- Keeps gear grease from creeping through the open windows of a torque sensor to the strain gauges and circuit board beyond.
- Datum: the sensor's flat rear face and its axis; distances run rearward, into the gear.
- Windows: from 27 to 40 mm radius.
- Inner neighbour: a round steel boss, 52 mm across, standing 0.2 mm off the datum face on a friction shim of the same diameter. Shim and boss are pushed in from the rear, after this part is in place.
- Outer neighbour: a clamping flange with an 83 mm bore and a rebate 86 mm across. The rebate's floor lies 0.65 mm from the datum face.
- The gear's thin flexing floor lies 1.7 mm from the datum and must not be touched.
- Boss and flange turn together; they twist against each other only as far as the sensor's spokes give.
- Mineral grease, warm, for the drive's life. 600 a year.

Nothing here slides: boss and flange turn together, so a flat rubber disc can seal both without a lip. NBR stands up to mineral grease, and sheet cut by laser needs no mould.

The disc is 0.8 mm thick. At the rim the flange leaves it 0.65 mm, so it is squeezed by about a fifth and both seals and stays put. At 84 mm across it lies in the 86 mm rebate with room to spread, and 0.7 mm of its width is pinched once the bore is stretched.

The bore is 51.4 mm, 0.6 mm under the boss. The boss stretches it by about 1%, and the rubber grips without a clamp. I keep the stretch small, so that the edge is less likely to roll under as the disc goes onto the boss.

In between, the disc covers the windows. At the rim it lies on the sensor's face, 0.9 mm clear of the flexing floor; at the boss the shim keeps it 0.2 mm off that face, which leaves 0.7 mm. The spokes' small twist is taken up by the rubber's own give.

A disc that fills the rebate, and is pinched before the boss comes in, won't stay flat. The boss pushes the bore's edge 0.3 mm outward, the squeeze at the rim pushes about 0.2 mm inward, and 0.5 mm of spare rubber across a 15.5 mm gap can bulge by more than 1 mm and rub on the floor. So I ask the drive's designer to turn round the fitting order in the brief: the disc goes onto the boss first, flush with its end, then shim and sensor are screwed on, and the flange closes on the rim last; the gear's 81 mm cup passes through its 83 mm bore. The sensor lies underneath meanwhile, so that the rim rests on its face. The rim is then free while the bore stretches, and grows to about 84.4 mm.

Half of what is squeezed out at the rim still goes inward, about 0.07 mm. A shallow bulge is at most 0.64 × √(gap × spare rubber) high, here 0.64 × √(15.5 × 0.07) = 0.67 mm, and halfway across there is 0.8 mm to the floor. That is why the rim is narrow: at 85 mm across, 0.11 mm would go inward and could bulge by 0.84 mm. The sum leaves out what heat and grease add, and what the rubber's own give takes off. That is to be measured through the windows on a first drive, run warm for some weeks, since grease swells the rubber slowly: the disc's near side must nowhere lie more than 0.8 mm behind the sensor's face. At 0.9 mm its back would touch the floor.

The part in CadQuery (millimetres):

```python
"""Membrane 32. Shuts the gear's grease off from the sensor's windows: its rim is pinched by the output flange, and its bore is stretched over the boss."""

import cadquery as cq

MEMBRANE = 0.8
MEMBRANE_RIM = 1.5
MEMBRANE_STRETCH = 0.6
MEMBRANE_ROOM = 2  # in the rebate, on diameter: the rim grows as the bore is stretched, and spreads when it is pinched

boss_d = 52
flange_bore = 83

membrane = (
    cq.Workplane("XY")
    .circle((flange_bore + 2 * MEMBRANE_RIM - MEMBRANE_ROOM) / 2)
    .circle((boss_d - MEMBRANE_STRETCH) / 2)
    .extrude(MEMBRANE)
)

result = membrane
```
